This part carries an M12 proximity sensor beyond the edge of a machine frame, with the sensor's axis square to the frame face. Distances run from the frame's edge.

- Sensor: M12 x 1 barrel, thread 11.97 mm at most, clamped between two nuts 17 mm across flats at up to 10 Nm. Axis 25 mm outboard at the farthest, adjustable at least 8 mm inward.
- Frame: flat face reaching 40 mm inboard. Two M3 or M4 screws with 9 mm washers, on a line square to the edge; their spacing is free. At least 6 mm of adjustment along the edge, and provision for a 4 mm pin to lock it.
- Load: 15 N along the sensor's axis, with less than 0.15 mm of give and no lasting bend.
- Room: 85 x 22 mm, 3 mm thick. Mass 20 g at most.
- Indoors, light oil mist; safe to handle.
- 100,000 a year, at low cost.

Stiffness at the overhanging sensor sets the thickness. Held at the nearer screw's centre line, 2 mm steel gives about 0.11 mm under 15 N; 1.5 mm would give 0.26 mm and fail.

A lengthwise slot, 21.5 x 12 mm, gives the barrel 9.5 mm of travel and leaves 3.75 mm rails for the nuts. Turned crosswise, it would make the plate too wide. Two crosswise slots, 11 x 4 mm, give M4 screws 7 mm of travel. They stand 16.5 mm apart, which leaves 4.25 mm webs, just over two thicknesses, around the 4 mm pin hole between them. The pin fixes one point; the plate's angle still relies on the screws' grip.

The openings are drawn at nominal width, which would leave the barrel only 0.03 mm of clearance and an M4 screw 0.02 mm, too little for the die's tolerance and the plating. So the die is cut larger: after plating, the sensor slot must be 12.2 to 12.45 mm wide, and the screw slots and pin hole 4.05 to 4.3 mm. At the widest, the rails narrow to 3.5 mm and the webs to 3.95 mm, still about two thicknesses.

At 100,000 a year a compound die pays, cutting the outline and all openings in one stroke from DC01. The 2 mm corners suit the die, and its 0.4 mm rollover softens the upper edges. Tumbling removes the burr, and nickel plating protects the steel indoors.

The part in CadQuery (millimetres):

```python
"""Plate. The origin lies on the underside, in the middle of the sensor end."""

import cadquery as cq

LENGTH = 72.8
WIDTH = 19.5
THICKNESS = 2
CORNER_R = 2
ROLLOVER_R = 0.4  # left by the die on every upper edge
SENSOR_SLOT_L = 21.5
SENSOR_SLOT_W = 12
END_MARGIN = 8  # metal between the slot and the plate's end
SENSOR_X = END_MARGIN + SENSOR_SLOT_L / 2
SCREW_SLOT_L = 11
SCREW_SLOT_W = 4
SCREW_PITCH = 16.5
FIXING_X = 57.5  # midway between the slots
SCREW_XS = (FIXING_X - SCREW_PITCH / 2, FIXING_X + SCREW_PITCH / 2)
HOLE_D = 4

# Blank
plate = (
    cq.Workplane("XY")
    .box(LENGTH, WIDTH, THICKNESS, centered=(False, True, False))
    .edges("|Z")
    .fillet(CORNER_R)
)

# Openings, all on the centre line and drawn at nominal width, without the fits
openings = (
    cq.Workplane("XY")
    .pushPoints([(SENSOR_X, 0)])
    .slot2D(SENSOR_SLOT_L, SENSOR_SLOT_W)
    .pushPoints([(x, 0) for x in SCREW_XS])
    .slot2D(SCREW_SLOT_L, SCREW_SLOT_W, angle=90)
    .pushPoints([(FIXING_X, 0)])
    .circle(HOLE_D / 2)
    .extrude(THICKNESS)
)
plate = plate.cut(openings)

# Rollover
result = plate.faces(">Z").edges().fillet(ROLLOVER_R)
```
